The operator's column on the cabinet is an open-backed sheet steel box, and this part closes it from inside the cell. It also carries the monitor.

Heights are above the floor, widths from the column's middle.
- The box is 470 mm wide and runs from 1,019 to 2,070 mm. Its rear lips have M4 nuts 223.7 mm to each side, at 1,060, 1,545 and 2,030 mm.
- The monitor, 3.4 kg, has M4 threads on a 100 mm square centred at 1,708 mm. It reaches back to this part.
- A magnetic catch on a post, with an M4 thread, stands 170 mm to the right at 1,255 mm, seen from the front. It is pulled with 15 N.

The robot works behind it, so nothing may stick out more than a screw head. Wiring is reached by taking it off. 60 a year.

A flat sheet does all of this. I use DC01 steel, 1.9 mm thick, laser-cut and powder coated, with no folds at all, because the robot needs the space behind.

It measures 466 x 1,047 mm, 2 mm short of the box on every side, so it goes on without catching on its surroundings.

Six 4.5 mm holes match the nuts in the lips. Four more on the 100 mm square take the monitor's screws from behind, and one takes the catch. With monitor and catch on it, the back is fitted as one unit, and the face of the column needs no screws for them.

The monitor's 33 N pulls down along the sheet, where it is stiff. Its centre lies about 50 mm in front, which adds 1.7 N m: 17 N forward on the upper two screws together and 17 N back on the lower two. That bends the sheet by a few tenths of a millimetre, which does no harm. The catch's 15 N pulls across it, 54 mm from the edge screws' line, where the lip holds it.

CAD program (OpenSCAD, mm):

```openscad
// Console back.

$fn = 96;

CLEAR_4 = 4.5;  // ISO 273 clearance hole
SHEET = 1.9;
WIDTH = 1750;
POST = 100;
LONG = WIDTH - 2 * POST;
CONSOLE_Z = 1019;
FASCIA_Z = 2070;
COLUMN_X = 305;
SEAM = 2;
COLUMN_WIDTH = LONG / 2 - COLUMN_X;
CONSOLE_LIP = 15;
BACK_SCREWS = [1060, 1545, 2030];
MONITOR_Z = 1708;
VESA = 100;
FLAP_MAGNET = [170, 1255];

function both(half) = [-half, half];

// A child at every crossing of xs and ys.
module grid(xs, ys) {
    for (x = xs, y = ys)
        translate([x, y]) children();
}

module back_screws() {
    grid(both(COLUMN_WIDTH / 2 - 2 * SHEET - CONSOLE_LIP / 2), BACK_SCREWS) children();
}

module vesa() {
    grid(both(VESA / 2), both(VESA / 2)) children();
}

half = COLUMN_WIDTH / 2 - SEAM;

module back() {
    // A flat sheet whose front face lies on z = 0.
    translate([0, 0, -SHEET])
        linear_extrude(height = SHEET)
            difference() {
                translate([-half, CONSOLE_Z + SEAM])
                    square([2 * half, FASCIA_Z - CONSOLE_Z - 2 * SEAM]);
                back_screws() circle(d = CLEAR_4);
                translate([0, MONITOR_Z]) vesa() circle(d = CLEAR_4);
                translate(FLAP_MAGNET) circle(d = CLEAR_4);
            }
}

back();
```
